A launching wheel on our shuttle thrower has a rim speed of up to 36 m/s, and hands must be kept off it. Please design its cover.

Datum: the wheel's axis at the mounting plate's top face, x along the shot, y toward the second wheel. The wheel is 120 mm in diameter and fills z 15 to 45. The second wheel turns 143 mm away under a cover of its own, so keep inside 71 mm radius on that side. Shuttles pass midway between the two, at z 30, cork first; the cork is 26 mm across and the soft feather skirt 65 mm. The wheel must be free to touch them.

2.9 mm tapping screws come up through the plate at 69 mm radius, at −10°, −90° and −145° from x. From y −2 toward the second wheel, the plate ends 37 mm ahead of the axis. The cover comes off whenever a wheel is changed. Indoor use, 2,000 a year.

I cover the wheel with a cup that has one mouth, moulded in ABS with 2.5 mm walls. Through the mouth a finger can still reach the wheel, and also from below, past the plate's front edge, until a sheet closes the gap there. It is 67 mm in radius and 52 mm high. That leaves about 4 mm round the wheel and 4.5 mm above it.

The mouth opens the rim from about 16° to 152°, toward the other wheel. Inside it the lid is kept only to 54 mm radius. Two such lids leave 143 − 108 = 35 mm between them. The cork passes 6.5 mm below them, but the skirt reaches higher and has to bend past, which needs a test.

Three outside bosses, 12 mm high, take the screws from below, so the inside stays smooth and the cover lifts straight off. The rim leans 1° for the mould. The ends of the mouth lean 3°, because the mould's halves shut on each other there. The lid is closed over the axis too, at its full 2.5 mm: nothing in the brief needs a hole there, and through one of 20 mm a finger could touch the turning hub.

The gap ahead of the plate must be closed as well. A floor in the cover itself would catch under the wheel as the cover lifts off, so I ask the plate's designer for a 2 mm sheet, fixed to the plate's front edge with its top level with the plate's. It runs on under the wheel from 37 mm ahead of the axis to the cover's 67 mm radius, between y −2 and y 56. There the skirt still passes 1.4 mm above it.

Even then the cover alone doesn't keep hands off, as the mouth must stay open for the shuttles. A warning label, 60 x 30 mm, is therefore stuck on the lid beside the mouth. It says to switch off, and to wait until both wheels stand still, before reaching in.

The part in CadQuery (millimetres):

```python
"""Right guard."""

from math import cos, radians, sin, tan
import cadquery as cq

WALL, DRAFT = 2.5, 1  # of the mouldings
SHUT_OFF = 3  # the lean of an open edge along which the mould's halves shut on each other
PILOT = 2.3
PILOT_DEEP = 8.5
GUARD_R, GUARD_H, GUARD_LID_R, GUARD_OPEN, GUARD_BOSS_R, GUARD_BOSSES = 67, 52, 54, (16, 152), 69, (-10, -90, -145)


def polar(r, angle, u=0, v=0):
    return u + r * cos(radians(angle)), v + r * sin(radians(angle))


def slope(height, angle=DRAFT):
    return height * tan(radians(angle))


def pilot(depth):
    """The cored hole for a tapping screw."""
    r = (PILOT + 0.1) / 2
    return cq.Workplane(obj=cq.Solid.makeCone(r, r - slope(depth, 0.6), depth))


def lathe(r, top_r, h, rounding):
    """A drafted round solid about z, its top edge rounded."""
    profile = (
        cq.Sketch()
        .polygon([(0, 0), (r, 0), (top_r, h), (0, h), (0, 0)])
        .vertices(">XY")
        .fillet(rounding)
    )
    return cq.Workplane("XZ").placeSketch(profile).revolve(360, (0, 0, 0), (0, 1, 0))


GUARD_SCREWS = [polar(GUARD_BOSS_R, a) for a in GUARD_BOSSES]


def guard_cup(wall=0):
    r, h = GUARD_R - wall, GUARD_H - wall
    return lathe(r, r - slope(h), h, max(3 - wall, 0.5))


def guard_mouth():
    """The opening toward the other wheel: all the rim, and the lid beyond its smaller radius. It widens toward the mounting plate."""
    first, last = GUARD_OPEN
    plan = [(0, 0), polar(90, first), polar(130, 60), polar(130, 110), polar(90, last)]
    lid = cq.Workplane("XY", origin=(0, 0, -1)).circle(GUARD_LID_R).extrude(GUARD_H + 2)
    return (
        cq.Workplane("XY")
        .polyline(plan)
        .close()
        .offset2D(slope(GUARD_H, SHUT_OFF), "intersection")
        .workplane(offset=GUARD_H)
        .polyline(plan)
        .close()
        .loft(ruled=True)
        .cut(lid)
    )


guard = guard_cup()
for x, y in GUARD_SCREWS:
    guard = guard.union(lathe(4.4, 4.1, 12, 1.5).translate((x, y, 0)))
flank = guard.faces("%CONE").sort(lambda f: f.Area())[-1]
guard = flank.edges().filter(lambda e: 1 < e.Center().z < 13).fillet(2.5)
guard = guard.cut(guard_cup(WALL))
guard = guard.cut(guard_mouth())  # the warning label goes on the lid beside it
for x, y in GUARD_SCREWS:
    guard = guard.cut(pilot(PILOT_DEEP).translate((x, y, 0)))

result = guard
```
